A chiller's cabinet has a fan room above and a machine bay below. This part separates them and carries the condenser. Positions (x, y) run from its centre, heights from its underside.

- Posts: inner faces at x ±256, with 5.5 mm holes 14 mm up, at y ±19 and ±463. End frames leave y ±496 free.
- Two condenser slabs, about 8 kg each, stand along the long sides, with screws at (±230, ±457.5).
- A filter's saddle is screwed on at (108, 305) and (192, 305).
- Passing through: a 12.7 mm hot pipe at (0, 20), a 33 mm lagged pipe at (150, −25), a 6 mm tube at (120, −20), a thin capillary at (70, −4) with a 12 mm bulb on its lower end that must go through too, a cable bundle at (−196, 426), and two 6.7 mm cables at (172, 368) and (172, 384).
- The fans draw air through 0.91 m² of fins; a little should come from the bay.
- 600 a year.

Without a closed floor the fans would pull air out of the bay instead of through the fins. So this is one sheet from post to post, 512 × 986 mm.

It is 1.5 mm galvanised steel, laser-cut and folded. The zinc is already on the sheet and also guards the thin cut edges, so no painting follows.

All four edges are folded up by 24 mm. The long lips lie against the posts and hold eight press-in M5 nuts, 14 mm up. The slabs' screws are only 26 mm in from these lips, so their weight hardly bends the sheet. Nearly all of it falls on the four outer nuts, 16 × 9.81 / 4 = 39 N each.

Three 25 mm holes take rubber grommets for the hot pipe, the capillary and the cable bundle; two of 12.7 mm take those of the fan cables, and a third passes the 6 mm tube bare. The lagged pipe has a 35 mm hole, 1 mm clear all round.

Twenty slots of 60 × 8 mm air the bay. Together they open 93 cm², 1 % of the fins' face, so they cost the condenser little.

The part in CadQuery (millimetres):

```python
"""Deck."""

import cadquery as cq

BOTH = (1, -1)
CLEAR = {3: 3.4, 4: 4.5, 5: 5.5, 6: 6.6, 8: 9}
CLINCH = {4: (5.4, 7.9, 2), 5: (6.4, 8.7, 2), 6: (8.7, 11, 4)}  # shank, body, height
HALF_W = 275
FRAME_T = 2
REBATE = 17  # the posts' flanges lie this far behind the skin
SEAT = REBATE + FRAME_T  # and those of base and roof behind them
POST_SCREW_Y = 463
CENTRE_SCREW_Y = 19
DECK_SCREW_Z = 742
SIDE_SCREW_Y = (-POST_SCREW_Y, -CENTRE_SCREW_Y, CENTRE_SCREW_Y, POST_SCREW_Y)
DECK_Z, DECK_T, DECK_LIP, DECK_HALF_L = 728, 1.5, 24, 493
INNER_X = HALF_W - SEAT  # deck and coil covers lie against the posts' flanges
FIN_PITCH = 1.8
FINS, STACKS = 165, 3  # fins in a stack, and stacks along a slab
FIN_W = 32
PACK_X = 214
PACK_L = STACKS * FINS * FIN_PITCH
TUBE_X = PACK_X + FIN_W / 2
END_SHEET_SCREW = 12
SOCKET_DEEP = 10
GROMMET_HOLE = 25
SMALL_GROMMET_HOLE = 12.7
DECK_VENT, DECK_VENT_AT, DECK_VENT_PITCH, DECK_VENTS = (60, 8), (-40, 130), (24, 75), (10, 2)  # the fans air the machine bay through these
FEED_X = 150
COLD_D = 19.05
COLD_LAGGING = 33
DRIER_L, SOLENOID_L, GLASS_L, LINK_L = 140, 90, 80, 35
EXPANSION = (FEED_X, -25)
EXPANSION_IN = 45
LINK_GAP = LINK_L - 2 * SOCKET_DEEP
GLASS_Y = EXPANSION[1] + EXPANSION_IN + LINK_GAP
SOLENOID_Y = GLASS_Y + GLASS_L + LINK_GAP
DRIER_Y = SOLENOID_Y + SOLENOID_L + LINK_GAP
SADDLE_HOLES = 84
GAS_ELBOW = (0, 20)
EQUALISER_TAP = (-45, -20)  # where the 6 mm tube branches off a pipe in the bay
BULB_D = 12
BULB_L = 70
BULB = (EQUALISER_TAP[0] + 25, EQUALISER_TAP[1] + (COLD_D + BULB_D) / 2)  # the capillary's bulb, on the side of that pipe
BULB_RISER = (BULB[0] + BULB_L + 20, BULB[1])
EQUALISER_X = 120
FAN_RISER = (172, 376)
SIGNAL_RISER = (-196, 426)
FAN_CABLES_APART = 16
FAN_RISERS = [(FAN_RISER[0], FAN_RISER[1] + side * FAN_CABLES_APART / 2) for side in BOTH]
DECK_GROMMETS = [GAS_ELBOW, BULB_RISER, SIGNAL_RISER]


def folded(plane, half, length):
    """A sheet with both edges folded up, reaching length to each side of the plane; bends have an inside radius of DECK_T."""
    t = DECK_T
    return (
        cq.Workplane(plane)
        .moveTo(-half, DECK_LIP)
        .lineTo(-half, 2 * t)
        .tangentArcPoint((2 * t, -2 * t))
        .lineTo(half - 2 * t, 0)
        .tangentArcPoint((2 * t, 2 * t))
        .lineTo(half, DECK_LIP)
        .lineTo(half - t, DECK_LIP)
        .lineTo(half - t, 2 * t)
        .tangentArcPoint((-t, -t))
        .lineTo(-half + 2 * t, t)
        .tangentArcPoint((-t, t))
        .lineTo(-half + t, DECK_LIP)
        .close()
        .extrude(length, both=True)
    )


COIL_SCREWS = [(side * TUBE_X, hand * (PACK_L / 2 + END_SHEET_SCREW)) for side in BOTH for hand in BOTH]
SADDLE_SCREWS = [(FEED_X + side * SADDLE_HOLES / 2, DRIER_Y + DRIER_L / 2) for side in BOTH]

deck = folded("XZ", INNER_X, DECK_HALF_L - 2 * DECK_T).union(
    folded("YZ", DECK_HALF_L, INNER_X - 2 * DECK_T)
)

# clinch nuts in the long lips
deck = deck.cut(
    cq.Workplane("YZ")
    .pushPoints([(y, DECK_SCREW_Z - DECK_Z) for y in SIDE_SCREW_Y])
    .circle(CLINCH[5][0] / 2)
    .extrude(INNER_X + 1, both=True)
)

for points, d in (
    (DECK_GROMMETS, GROMMET_HOLE),
    ([*FAN_RISERS, (EQUALISER_X, EQUALISER_TAP[1])], SMALL_GROMMET_HOLE),  # the valve just above holds the equaliser line clear of the edge
    ([EXPANSION], COLD_LAGGING + 2),
    (COIL_SCREWS, CLEAR[4]),
    (SADDLE_SCREWS, 3.3),
):
    deck = deck.cut(cq.Workplane("XY").pushPoints(points).circle(d / 2).extrude(DECK_T))

deck = deck.cut(
    cq.Workplane("XY")
    .center(*DECK_VENT_AT)
    .rarray(*DECK_VENT_PITCH, *DECK_VENTS)
    .slot2D(*DECK_VENT, 90)
    .extrude(DECK_T)
)

result = deck
```
